Design the body-side half of a toy robot's right forearm. It and an outer half close round the elbow and the fist.

- Datum: the elbow's axis, and the plane where the halves part, square to it. Heights are for a hanging forearm.
- The upper arm ends in a tongue 14 mm thick, centred on the parting plane, and 22 mm wide with a round end. Its bore opens toward this half, is 12.2 mm deep, and widens from 8.45 mm at its floor to 8.7 mm at its mouth. A 5.9 mm hole in the floor lets the outer half's boss in.
- The forearm bends forward by 0 to 90 degrees, and must stop at both ends.
- The outer half's 5.5 mm screw bosses end 2 mm short of the parting plane on the axis, and 5 mm short of it 22 mm lower. Screws are 2.6 x 8, driven from the body side.
- The fist has a neck 18 mm wide, of which 3 mm lies in this half, between flanges 2.4 mm apart, 33.1 mm below the axis.
- A child may lift the robot by the fist: 14 N.
- Number needed: 100,000 a year.

Two screws have to hold the forearm shut, form the pivot and trap the fist, so this half carries the working features. It is an ABS injection moulding with 1.8 mm walls, opening along the elbow's axis.

The upper screw lies in a tube of 8.2 mm that stands 2.8 mm beyond the parting plane and runs in the tongue's bore. It is the hinge pin, so none is bought. Under a 14 N pull its section of 30 mm² sees 0.5 MPa in shear. If the tongue bears on its very tip, 9.8 mm from its root, it also bends: 14 x 9.8 / 49 mm³ gives 2.8 MPa, still little for ABS, which yields at about 40 MPa. A 13 mm ring round it, 7 mm inside the parting plane, is the face the tongue rubs on. If the screw's well kept its 5.6 mm there, ring and tube would be one solid 3.7 mm thick, twice the wall, and would leave a sink mark on the visible face. So the well is 9.4 mm wide from the body side, up to 1.8 mm short of the ring's face, and the ring and the floor that joins it to the tube are each one wall thick. Only 0.4 mm of this floor lies free between tube and ring, so the tube's bending load crosses it as shear: 14 x 9.8 / 105 mm³ gives 1.3 MPa.

The slot for the tongue is open at the top and front. Its rear and lower edges lie 11 mm from the axis, against the tongue's flanks, and stop the elbow at 0 and 90 degrees.

A 2.2 mm bulkhead fits between the fist's flanges, with a notch for the neck. The pull goes into it directly, without glue. The lower end is cut at a slant, as a cuff.

The part in build123d (millimetres):

```python
"""Right forearm inner. The elbow's axis is X, z points up and the front is -y. The halves part at x = -82: the piece is drawn for the left arm, at x = 82, and then mirrored."""

import math
from bisect import bisect
from functools import cache
from itertools import accumulate
from build123d import *

WALL = 1.8
DRAFT = 0.6
PIN_DRAFT = 1
PLAY = 0.2  # of a running fit
ARM_SEAM, FOREARM_SEAM = 75, 82  # x of the partings
TONGUE_D = 22
TONGUE_W = 14
FOREARM = ((-52, 18, 63, 102.5, 2.4), (-42, 20, 64, 106.5, 2.4), (-32, 20.8, 65, 108.3, 2.4), (-21, 20.3, 66, 108.3, 2.4), (-9, 17.3, 66.5, 105, 2.6), (16, 16, 66.5, 102, 2.8))
CUFF = [(55, -34.5), (115, -52.5), (115, -70), (55, -70)]  # (x, z): the cuff runs on over the back of the hand
ELBOW_DOME = 15
FOREARM_PLATE = [(0, -3), (8, -5), (14, -15), (16, -30), (14, -45), (0, -53)]  # (y, z)
BOSS_D = 5.5
PILOT = 2.1
CLEAR = 2.9
TUBE_D, WELL_D, FLOOR, LIP = 8.2, 5.4, 2, 0.8  # a screw lies down a well, whose lip locates the boss of the other shell
FOREARM_POSTS = [(0, 0, 84), (0, -22, 87)]
WASHER_GAP = 0.6
WRIST_Z, WRIST_W, WRIST_T = (-34.2, -32), 18, 3
X, Y, Z = Vector(1, 0, 0), Vector(0, 1, 0), Vector(0, 0, 1)
CUT = Mode.SUBTRACT
BOTH = (-1, 1)
UPRIGHT = Plane((0, 0, 0), x_dir=Z, z_dir=Y)  # rows (z, x0, x1, y0, y1), parted front from back
HANGING = Plane((0, 0, 0), x_dir=Z, z_dir=X)  # rows (z, -y1, -y0, x0, x1), parted inner from outer


def point(axis, along, u, v):
    """A place by its height along an axis and its two other coordinates, in the order x, y, z."""
    return Vector(along, u, v) if axis.X else Vector(u, along, v) if axis.Y else Vector(u, v, along)


def paired(half):
    """A symmetric outline from its right half."""
    return [*half, *((-u, v) for u, v in half[::-1] if u)]


def block(x0, x1, y0, y1, z0, z1):
    return Solid.make_box(abs(x1 - x0), abs(y1 - y0), abs(z1 - z0), Plane((min(x0, x1), min(y0, y1), min(z0, z1))))


def peg(axis, root, tip, at, d, draft=DRAFT):
    """A pin, boss or bore along an axis, d across at its root; a negative draft widens it toward its tip."""
    place, length = Plane(point(axis, root, *at), z_dir=axis * math.copysign(1, tip - root)), abs(tip - root)
    return Solid.make_cone(d / 2, d / 2 - length * math.tan(math.radians(draft)), length, place) if draft else Solid.make_cylinder(d / 2, length, place)


def inset(outline, by):
    """An outline moved inward."""
    turn = math.copysign(1, sum(a[0] * b[1] - b[0] * a[1] for a, b in zip(outline, [*outline[1:], outline[0]])))
    moved = []
    for k, here in enumerate(outline):
        a, b = (Vector(*here) - Vector(*outline[k - 1])).normalized(), (Vector(*outline[(k + 1) % len(outline)]) - Vector(*here)).normalized()
        shift = Z.cross(a + b) * (turn * by / max(1 + a.dot(b), 0.3))
        moved.append((here[0] + shift.X, here[1] + shift.Y))
    return moved


def contour(axis, along, outline, corners=None, like=None):
    """A closed outline across an axis. With corners, curves run through the points between those named; like: the outline whose spacing it shares."""
    points, like = [point(axis, along, *p) for p in outline], like or outline
    if corners is None:
        return Wire.make_polygon(points)
    if not corners:
        return Wire([Edge.make_spline(points, periodic=True, parameters=[0, *accumulate(math.dist(a, b) for a, b in zip(like, [*like[1:], like[0]]))])])
    runs = [range(a, b + 1) for a, b in zip(corners, [*corners[1:], corners[0] + len(points)])]
    return Wire([Edge.make_spline([points[k % len(points)] for k in run]) if len(run) > 2 else Edge.make_line(points[run[0]], points[run[1] % len(points)]) for run in runs])


def prism(axis, root, tip, outline, draft=DRAFT, corners=None):
    """An outline drawn along an axis, narrowing toward its tip."""
    if not draft:
        return Solid.extrude(Face(contour(axis, root, outline, corners)), axis * (tip - root))
    narrow = inset(outline, abs(tip - root) * math.tan(math.radians(draft)))
    ends = [contour(axis, root, outline, corners), contour(axis, tip, narrow, corners, outline)]
    if corners is not None:
        return Solid.make_loft(ends, ruled=True)
    a, b = ([point(axis, h, *p) for p in flat] for h, flat in ((root, outline), (tip, narrow)))
    sides = [Face(Wire.make_polygon([a[k - 1], a[k], b[k], b[k - 1]])) for k in range(len(a))]
    return Solid(Shell([*sides, *map(Face, ends)])).fix()


def rib(axis, root, tip, u0, u1, v0, v1, draft=DRAFT):
    """A wall or pocket of four sides along an axis, at size at its root."""
    return prism(axis, root, tip, [(u0, v0), (u1, v0), (u1, v1), (u0, v1)], draft)


def section(x, y0, y1, z0, z1, n, mid, slope, side):
    """The outline across X at x: y0 to y1 wide at height mid, z0 to z1 high. n: 2 an ellipse, 3 full; both halves lean in from mid by slope."""
    y, half, edges = (y0 + y1) / 2, (y1 - y0) / 2, []
    for high, power in zip((z1 - mid, z0 - mid), n):
        lean = min(slope * abs(high), 0.6 * half)
        turns = [k * math.pi / 120 for k in range(121)]
        rise = [abs(math.sin(t)) ** (2 / power) if 0 < k < 120 else 0 for k, t in enumerate(turns)]
        fine = [(x, y + (half - lean * r) * math.copysign(abs(math.cos(t)) ** (2 / power), math.cos(t)), mid + high * r) for t, r in zip(turns, rise)]
        run = [0, *accumulate(map(math.dist, fine, fine[1:]))]
        spots = [(bisect(run, s := run[-1] * k / 10) - 1, s) for k in range(1, 10)]
        points = [Vector(fine[0]), *(Vector(fine[i]) + (Vector(fine[i + 1]) - Vector(fine[i])) * ((s - run[i]) / (run[i + 1] - run[i])) for i, s in spots), Vector(fine[-1])]
        ways = [Vector(0, -lean, way * high).normalized() * (run[-1] / 10) for way in (1, -1)]
        edges.append(Edge.make_spline(points, ways, parameters=list(range(11)), scale=False))
    return Wire([edges[side < 0], Edge.make_line((x, y0, mid), (x, y1, mid))] if side else edges)


def rounded(row, depth):
    """Rows that close an end in a dome over depth."""
    x, y0, y1, z0, z1, n, mid = row
    y = (y0 + y1) / 2
    return [(x + depth * (0.88 * (1 - math.sqrt(1 - f * f)) + 0.12 * f), y + (y0 - y) * f, y + (y1 - y) * f, mid + (z0 - mid) * f, mid + (z1 - mid) * f, n, mid) for f in (0.04, 0.12, 0.2, 0.3, 0.4, 0.5, 0.6, 0.7, 0.8, 0.87, 0.93, 0.97, 0.99, 1)]


def even(rows, count):
    """Rows at even steps, on curves that pass through the given ones and never overshoot them."""
    flat = [(*r[:5], *(r[5] if isinstance(r[5], tuple) else (r[5], r[5])), r[6]) for r in rows]
    steps = [math.hypot(b[0] - a[0], max(abs(v - u) for u, v in zip(a[1:5], b[1:5]))) for a, b in zip(flat, flat[1:])]
    rates = [[(v - u) / h for u, v in zip(a, b)] for a, b, h in zip(flat, flat[1:], steps)]
    slopes = [rates[0], *([2 * p * q / (p + q) if p * q > 0 else 0 for p, q in zip(a, b)] for a, b in zip(rates, rates[1:])), rates[-1]]
    out = []
    for i in range(count):
        s, k = i * sum(steps) / (count - 1), 0
        while k < len(steps) - 1 and s > steps[k]:
            s, k = s - steps[k], k + 1
        t, h = s / steps[k], steps[k]
        r = [(1 + 2 * t) * (1 - t) ** 2 * a + t * (1 - t) ** 2 * h * p + t * t * (3 - 2 * t) * b + t * t * (t - 1) * h * q for a, b, p, q in zip(flat[k], flat[k + 1], slopes[k], slopes[k + 1])]
        out.append((*r[:5], (r[5], r[6]), r[7]))
    return out


@cache
def skin(rows, wall=0.0, side=0, at=UPRIGHT, start=0, end=0, count=14, draft=2.0):
    """A smooth solid through rows (x, y0, y1, z0, z1, n[, mid]) on the plane at, or what lies a wall inside it. start, end: the depth of a dome that closes that end.
    side gives one half; a half that is a wall inside reaches past the parting and past an open end, so that a shell is the one less the other."""
    rows = [(*r[:6], r[6] if len(r) > 6 else 0) for r in rows]
    if wall:
        near = [(rows[max(k - 1, 0)], rows[min(k + 1, len(rows) - 1)]) for k in range(len(rows))]
        rows = [(r[0], *(r[i] + wall * math.hypot(1, (b[i] - a[i]) / (b[0] - a[0])) * (1 if i % 2 else -1) for i in range(1, 5)), *r[5:]) for r, (a, b) in zip(rows, near)]
    for way, depth in ((1, start), (-1, end)):
        first, *rest = rows[::way]
        first = (first[0] + way * (wall if depth else -abs(wall) / 8), *first[1:])
        rows = [*(rounded(first, way * (depth - wall)) if depth else [first]), *rest][::way]
    rows = [(*r[:6], r[6] - side * abs(wall) / 8) for r in even(rows, count)]
    near = [(rows[max(k - 1, 0)], rows[min(k + 1, len(rows) - 1)]) for k in range(len(rows))]
    steep = [min(math.hypot(1, max(abs(b[1] - a[1]), abs(b[2] - a[2])) / (b[0] - a[0])), 3) for a, b in near]
    return Solid.make_loft([at * section(*r, math.tan(math.radians(draft)) * s, side) for r, s in zip(rows, steep)])


def half_space(axis, at, side, reach=500):
    return rib(axis, at, at + side * reach, -reach, reach, -reach, reach, 0)


def boss(axis, tip, root, at, d=BOSS_D, pilot=PILOT):
    """A boss for a tapping screw, cored down to its root."""
    return peg(axis, tip, root, at, d, -DRAFT) - peg(axis, tip, root, at, pilot + 0.05, 0.5)


def bosses(axis, posts, way, reach=32):
    """The bosses of a shell whose screws come from the side way."""
    return [boss(axis, meet, meet - way * reach, at) for *at, meet in posts]


def tubes(axis, posts, way, reach=62):
    return [peg(axis, meet - way * LIP, meet + way * reach, at, TUBE_D, -PIN_DRAFT) for *at, meet in posts]


def wells(axis, posts, way, grow=0, reach=65):
    return [peg(axis, meet + way * (FLOOR - grow), meet + way * reach, at, WELL_D + 2 * grow, -PIN_DRAFT) for *at, meet in posts]


def well_holes(axis, posts, way):
    """Each well, its screw hole, and the seat for the boss."""
    seats = [peg(axis, meet - way * 2 * LIP, meet, at, BOSS_D + PLAY, 0) for *at, meet in posts]
    return [*wells(axis, posts, way), *seats, *(peg(axis, meet - way * LIP, meet + way * 2 * FLOOR, at, CLEAR, 0) for *at, meet in posts)]


def proud(solids, axis, seam, side):
    """What of these stands beyond the parting of the shell on that side."""
    return [beyond for solid in solids if (beyond := solid & half_space(axis, seam, -side))]


def centred(rows):
    """Full rows from rows (x, half width, ...) of a symmetric body."""
    return tuple((x, -half, half, *rest) for x, half, *rest in rows)


def forearm_body(wall, side):
    return skin(tuple((*row, FOREARM_SEAM) for row in centred(FOREARM)), wall, side, HANGING, 0, ELBOW_DOME, 18)


INNER, OUTER = BOTH


def elbow_slot(side, grow=0):
    """Its two edges are the elbow's stops."""
    edge = TONGUE_D / 2 + grow
    reach = ARM_SEAM - 0.3 - grow if side == INNER else ARM_SEAM + TONGUE_W + WASHER_GAP + grow
    return prism(X, FOREARM_SEAM, reach, [(edge, 0), (edge, 25), (-25, 25), (-25, -edge), (0, -edge)])


def wrist_notch(side):
    return block(FOREARM_SEAM, FOREARM_SEAM + side * (WRIST_T + 0.05), -WRIST_W / 2 - 0.05, WRIST_W / 2 + 0.05, WRIST_Z[0] - 1, WRIST_Z[1] + 1)


def cuff(grow=0):
    return prism(Y, -30, 30, inset(CUFF, -grow), 0)


def forearm_half(side):
    posts = tubes(X, FOREARM_POSTS, -1, 30) if side == INNER else bosses(X, FOREARM_POSTS, -1, 30)
    cheek = ARM_SEAM if side == INNER else ARM_SEAM + TONGUE_W + WASHER_GAP
    thrust = peg(X, cheek, cheek + side * 20, (0, 0), 13, -DRAFT) - peg(X, cheek, cheek + side * 20, (0, 0), 10 if side == OUTER else 7, DRAFT)
    bulkhead = rib(X, FOREARM_SEAM, FOREARM_SEAM + side * 30, -25, 25, *WRIST_Z, -0.55)
    with BuildPart() as forearm:
        add(forearm_body(0, side))
        if side == OUTER:
            add(forearm_body(-0.9, side) & prism(X, FOREARM_SEAM + 5, 112, paired(FOREARM_PLATE), corners=[]))
        add(forearm_body(WALL, side) - [*posts, thrust, bulkhead], mode=CUT)
        add([elbow_slot(side) - posts[0] - thrust, wrist_notch(side), cuff()], mode=CUT)
        if side == INNER:
            add(proud(posts, X, FOREARM_SEAM, side))
            add(well_holes(X, FOREARM_POSTS, -1), mode=CUT)
            add(peg(X, cheek - WALL, cheek - 20, (0, 0), 13 - 2 * WALL, -DRAFT), mode=CUT)  # the upper well widens here, so that the thrust ring is one wall thick
    return forearm.part


shape = forearm_half(INNER)

with BuildPart() as other_hand:
    add(shape.mirror(Plane.YZ))

result = other_hand.part
```
